A welding torch's bent neck is held to its crash sensor by one fastener, which a fitter undoes to change necks. Depths run forward from the rear end of the sensor's thread.

1. The sensor's nose has an M30 × 1.5 thread, 14 long.
2. On its end sits the neck's collar, 24 across and 9 thick. It is live at welding voltage.
3. In front of the collar lies an insulating ring, 28 across and 3 thick.
4. The neck, 19 across over its sleeve, goes on forward.
5. The part must press on the ring and never touch the collar.
6. The joint must stand a sideways push of 170 N on the nozzle, 256 mm in front of the collar's seat.
7. It is tightened with an open spanner, among heat and spatter.
8. 1,000 a year.

The sideways push tries to tip the collar: 170 N × 256 mm = 44 N m. About the collar's edge, 12 mm out, that asks at least 3.6 kN of clamping. The thinnest ring of metal, round the 28.5 bore, has about 350 mm², so the stress is near 10 MPa. Aluminium 6061-T6 is plenty and keeps weight off the wrist. The nut is turned, tapped and painted black.

Its floor lies 26 deep, the sum of nose, collar and ring (14 + 9 + 3). The bore round them is 28.5. It guides the 28 ring and leaves over 2 mm of air round the live collar. In front, a 20 bore passes the sleeved neck.

The thread is cut 18 deep, so the nut never runs out of thread before it clamps. Two flats 36 apart take the spanner. The outside tapers from 39 to 24 toward the front.

CAD program (build123d, mm):

```python
"""Neck nut."""

import math
from build123d import *

X, Y, Z = Vector(1, 0, 0), Vector(0, 1, 0), Vector(0, 0, 1)


def oblong(u0, u1, v0, v1, radius=0):
    """The corners of a rectangle, for outline()."""
    return [(u0, v0, radius), (u1, v0, radius), (u1, v1, radius), (u0, v1, radius)]


NECK_NUT_LENGTH = 41
NUT_FLATS = 36
SENSOR_NOSE = 14
NECK_COLLAR = (24, 9)
THRUST_RING = (28, 3)
NUT_THREAD, NUT_BORE, NUT_FLOOR = (30, 1.5, 18), 20, SENSOR_NOSE + NECK_COLLAR[1] + THRUST_RING[1]  # diameter, pitch, depth
NECK_NUT_PROFILE = [(NUT_THREAD[0], 0), (39, 0, -1), (39, 14), (33, 34), (24, NECK_NUT_LENGTH), (NUT_BORE, NECK_NUT_LENGTH), (NUT_BORE, NUT_FLOOR),
                    (NUT_THREAD[0] - NUT_THREAD[1], NUT_FLOOR), (NUT_THREAD[0] - NUT_THREAD[1], NUT_THREAD[2]), (NUT_THREAD[0], NUT_THREAD[2])]


def closed(bends):
    """The face inside arcs (start, middle, end), chamfers (start, end) and corners, joined by lines."""
    edges = []
    for bend, following in zip(bends, bends[1:] + bends[:1]):
        if len(bend) > 1:
            edges.append((Edge.make_three_point_arc if len(bend) == 3 else Edge.make_line)(*bend))
        if (following[0] - bend[-1]).length > 1e-6:
            edges.append(Edge.make_line(bend[-1], following[0]))
    return Face(Wire(edges))


def outline(corners):
    """A polygon through (u, v, size): a positive size rounds that corner, a negative one chamfers it."""
    points, bends = [Vector(*c[:2]) for c in corners], []
    for k, corner in enumerate(corners):
        here, size = points[k], corner[2] if len(corner) > 2 else 0
        back, on = (points[k - 1] - here).normalized(), (points[(k + 1) % len(points)] - here).normalized()
        if size > 0:
            half = math.radians(back.get_angle(on)) / 2
            reach = size / math.tan(half)
            bends.append((here + back * reach, here + (back + on).normalized() * (size / math.sin(half) - size), here + on * reach))
        else:
            bends.append((here - back * size, here - on * size) if size else (here,))
    return closed(bends)


def half_section(profile):
    return outline([(d / 2, *rest) for d, *rest in profile])


def spin(profile, axis=Location(), mode=Mode.ADD):
    """Revolves corners (diameter, height, size) about the z of axis."""
    revolve(axis * Plane.XZ.location * half_section(profile), axis.z_axis, mode=mode)


def slab(face, way, start, end, mode=Mode.ADD):
    """Extrudes a sketch in (y, z), (x, z) or (x, y) along X, Y or Z."""
    plane = Plane.YZ if way == X else Plane.XZ if way == Y else Plane.XY
    extrude(Pos(way * start) * plane.location * face, end - start, dir=way, mode=mode)


def block(x0, x1, y0, y1, z0, z1, mode=Mode.ADD):
    slab(outline(oblong(x0, x1, y0, y1)), Z, z0, z1, mode)


with BuildPart() as nut:
    spin(NECK_NUT_PROFILE)
    block(-NUT_FLATS / 2, NUT_FLATS / 2, -NUT_FLATS, NUT_FLATS, 0, NECK_NUT_LENGTH, Mode.INTERSECT)

result = nut.part
```
